Each driven wheel of a 30 t transfer cart has a rigid body inside a moulded polyurethane tread. Design that body. Datum: the middle of the wheel, on its axis.

- Axle seat 110.07 mm (110 r6: 110.054 to 110.076), with a parallel key 28 × 16 × 160 mm set 10 mm into the shaft.
- The hub is clamped between a collar and a sleeve, 190 mm apart.
- Finished tread: 400 mm diameter, 300 mm wide, at least 20 mm thick. It must run true to the axle and must not creep round.
- Load 125 kN; torque up to 8 kN·m both ways; 12 rpm.
- Screw heads on the neighbouring bearing covers begin 159 mm from the middle on each side.
- Dusty halls, −10 to 40 °C.
- 120 a year.

Hub, web and rim in one piece suit a sand casting in steel, and 120 a year repay a pattern. The 28 mm web stands in the middle, so both sides draw from one parting with 1.5° of draft; the rim's outside falls by 1°.

The rim is 356 mm across at its middle, which leaves a 22 mm tread, and 20 to 29 mm thick between its flutes. These twelve cast flutes, 4 mm deep at the middle, key the tread against creep. The rim is not turned; the tread bonds to the blasted surface.

The bore is ground to 110 H7 and pressed on the axle. I estimate that the fit alone holds 17 kN·m, twice the torque, at the 0.07 mm of interference drawn. The loosest pair within H7/r6 has only 0.019 mm and holds under 5 kN·m, so the key in its broached keyway is needed. It can take all 8 kN·m: 145 kN on 6 × 132 mm of its flank makes 184 MPa, which a cast steel of 240 MPa yield strength bears. The hub is 176 mm across at its ends, which leaves at least 25 mm of wall over the key.

A 310 mm register, cut together with the bore, centres the tread's mould. Six 8.5 mm holes in the web hold the casting for machining.

The part in FreeCAD (millimetres):

```python
"""Drive wheel core."""

import math
import FreeCAD as App
import Part
from FreeCAD import Vector

CLAMP_D = 8.5
RIM_R, RIM_T, DRAFT = 178, 26, 1.5  # the rim is grit-blasted under the tread, not turned
FLUTES, FLUTE_R, FLUTE_DEPTH = 12, 8, 4  # cast across the rim, they key the tread against turning
REGISTER_R, REGISTER_DEPTH = 155, 6  # cut with the bore, it centres the tread's mould
DRIVE_W, DRIVE_HUB_W, DRIVE_HUB_R, DRIVE_WEB, DRIVE_BORE, DRIVE_CLAMP_R = 300, 190, 88, 28, 110, 120
WHEEL_KEY = (28, 16, 160, 10, 6.4)  # DIN 6885 A: width, height, length, depth in the shaft and in the hub
ORIGIN, AXIS = Vector(0, 0, 0), Vector(0, 0, 1)


def corners(points):
    """A closed outline as (start, middle, end) of each corner; a third number rounds the corner, a negative one chamfers it."""
    out = []
    for before, here, after in zip(points[-1:] + points[:-1], points, points[1:] + points[:1]):
        p, size = Vector(here[0], 0, here[1]), here[2] if len(here) > 2 else 0
        u = (Vector(before[0], 0, before[1]) - p).normalize()
        v = (Vector(after[0], 0, after[1]) - p).normalize()
        half = u.getAngle(v) / 2
        reach = size / math.tan(half) if size > 0 else -size
        middle = p + (u + v).normalize() * (size / math.sin(half) - size) if size > 0 else None
        out.append((p + u * reach, middle, p + v * reach))
    return out


def section(points):
    """The half section (r, z) of a round piece."""
    bends, edges = corners(points), []
    for (start, middle, end), (following, _, _) in zip(bends, bends[1:] + bends[:1]):
        if (end - start).Length > 1e-6:
            edge = Part.LineSegment(start, end) if middle is None else Part.Arc(start, middle, end)
            edges.append(edge.toShape())
        if (following - end).Length > 1e-6:
            edges.append(Part.LineSegment(end, following).toShape())
    return Part.Face(Part.Wire(edges))


def circle(pcd, count, first=0):
    return [(pcd / 2 * math.cos(a), pcd / 2 * math.sin(a)) for a in (math.radians(first + 360 * k / count) for k in range(count))]


def lean(height):
    return height * math.tan(math.radians(DRAFT))


def rim_r(z):
    return RIM_R - abs(z) * math.tan(math.radians(1))


def core_section(hub, width, web):
    """A wheel core: the hub's outline from its bore outward, then web and rim."""
    inside, end = RIM_R - RIM_T, width / 2
    step = end - REGISTER_DEPTH
    mouth = [(inside - lean(REGISTER_DEPTH), step), (REGISTER_R, step), (REGISTER_R, end)]
    half = hub + [(inside - lean(width / 2 - web / 2), web / 2, 10), *mouth, (rim_r(end), end)]
    return half + [(RIM_R, 0)] + [(p[0], -p[1], *p[2:]) for p in half[::-1]]


def rim_flutes(width):
    """The grooves across a rim, drafted from the parting."""
    height = width / 2 + 10
    upper = Part.makeCone(FLUTE_R, FLUTE_R + lean(height), height, Vector(RIM_R + FLUTE_R - FLUTE_DEPTH, 0, 0))
    flute = upper.fuse(upper.mirror(ORIGIN, AXIS))
    return [flute.rotated(ORIGIN, AXIS, (180 + 360 * k) / FLUTES) for k in range(FLUTES)]


DRIVE_CLAMPS = circle(2 * DRIVE_CLAMP_R, 6, 30)
LEAD_IN = 1
SEAM = 14  # degrees; here the revolved faces' seam falls into both a flute and the keyway


def make_drive_wheel_core():
    hub = [
        (DRIVE_BORE / 2, DRIVE_HUB_W / 2, -LEAD_IN),
        (DRIVE_HUB_R, DRIVE_HUB_W / 2),
        (DRIVE_HUB_R + lean(DRIVE_HUB_W / 2 - DRIVE_WEB / 2), DRIVE_WEB / 2, 10),
    ]
    profile = section(core_section(hub, DRIVE_W, DRIVE_WEB))
    core = profile.rotated(ORIGIN, AXIS, SEAM).revolve(ORIGIN, AXIS, 360)
    core = core.cut(rim_flutes(DRIVE_W))
    keyway = Part.makeBox(
        DRIVE_BORE / 2 + WHEEL_KEY[4], WHEEL_KEY[0], DRIVE_HUB_W,
        Vector(0, -WHEEL_KEY[0] / 2, -DRIVE_HUB_W / 2),
    )
    core = core.cut(keyway)
    holes = [Part.makeCylinder(CLAMP_D / 2, DRIVE_W, Vector(x, y, -DRIVE_W / 2)) for x, y in DRIVE_CLAMPS]
    return core.cut(holes)


result = make_drive_wheel_core()
Part.show(result)
```
